When its latch lets go, the handle of a drive carrier should swing out by itself and stay out. A spring at the hinge does this.

All sizes are from the hinge axis, seen from above, x right, y toward the rear; z is up from the carrier's underside.

- The spring surrounds a round base 5.2 across, between the floor at z 0.6 and the handle's hub at z 3.65.
- It can bear on a fixed steel wall whose face is at x -4.5, at least 2.4 high.
- On the handle, with the handle shut, a stud 2.2 across stands at x 5.5, y -4.5, from z 1.1 up. It must be pushed toward -y.
- The handle opens 36° clockwise.
- Torque 15 to 30 N mm with the handle shut, and still some at full opening.
- Indoor air, a few dozen swaps in its life.
- 200,000 a year.

Only 3.05 mm of height is free under the hub, which suits a torsion spring of thin wire. I use 0.6 mm stainless 301, coiled to a mean diameter of 6.6 mm, which winding draws in to 6.2 mm. That leaves 5.6 mm inside, 0.4 mm more than the base, with the handle shut and the coil at its tightest.

The coil makes 3.2 turns at 0.65 mm pitch and, wire included, takes 2.7 mm of the height. One straight leg, 6.6 mm long, bears on the fixed wall with its end. The other, 7.5 mm long, passes behind the stud and pushes it forward.

Shut, as the program draws it, the spring is wound 70° from its free shape. It must be made to that free shape, with 1,090° of coil instead of 1,160°. With about 67 mm of working wire the torque is 190,000 x 0.00636 x 1.22 / 67 = 22 N mm, or 4 N at the stud. After 36° of opening, 34° of wind is left, so the handle stays out. The wire's bending stress is about 1,040 MPa, which hard-drawn spring wire of this size bears.

The part in FreeCAD (millimetres):

```python
"""Handle spring. Torsion spring about z; its coil starts on +x, and shutting the handle winds it tighter.

Drawn wound, as with the handle shut; the free shape has 70 degrees less coil.
z = 0 is the middle of the lower leg's wire. In the carrier the spring stands 1.1 mm above the underside,
turned 190 degrees anticlockwise about the hinge axis.
"""

import math

import FreeCAD as App
import Part
from FreeCAD import Vector

WIRE = 0.6
SPRING_R = 3.1
SPRING_PITCH = 0.65
SPRING_WRAP = 1160
LEG = (6.6, 7.5)
SPRING_RISE = SPRING_PITCH * SPRING_WRAP / 360

coil = Part.makeHelix(SPRING_PITCH, SPRING_RISE, SPRING_R).Edges[0]
coil_start = coil.Vertexes[0].Point
coil_end = coil.Vertexes[-1].Point
leg_start = Vector(SPRING_R, -LEG[0], 0)
first = Part.LineSegment(leg_start, coil_start).toShape()
leg_angle = math.radians(SPRING_WRAP + 90)
last = Part.LineSegment(
    coil_end,
    coil_end + Vector(math.cos(leg_angle), math.sin(leg_angle), 0) * LEG[1],
).toShape()
wire = Part.Wire([first, coil, last])

profile = Part.Wire([Part.Circle(leg_start, Vector(0, 1, 0), WIRE / 2).toShape()])
spring = wire.makePipeShell([profile], True, True)

result = spring
Part.show(result)
```
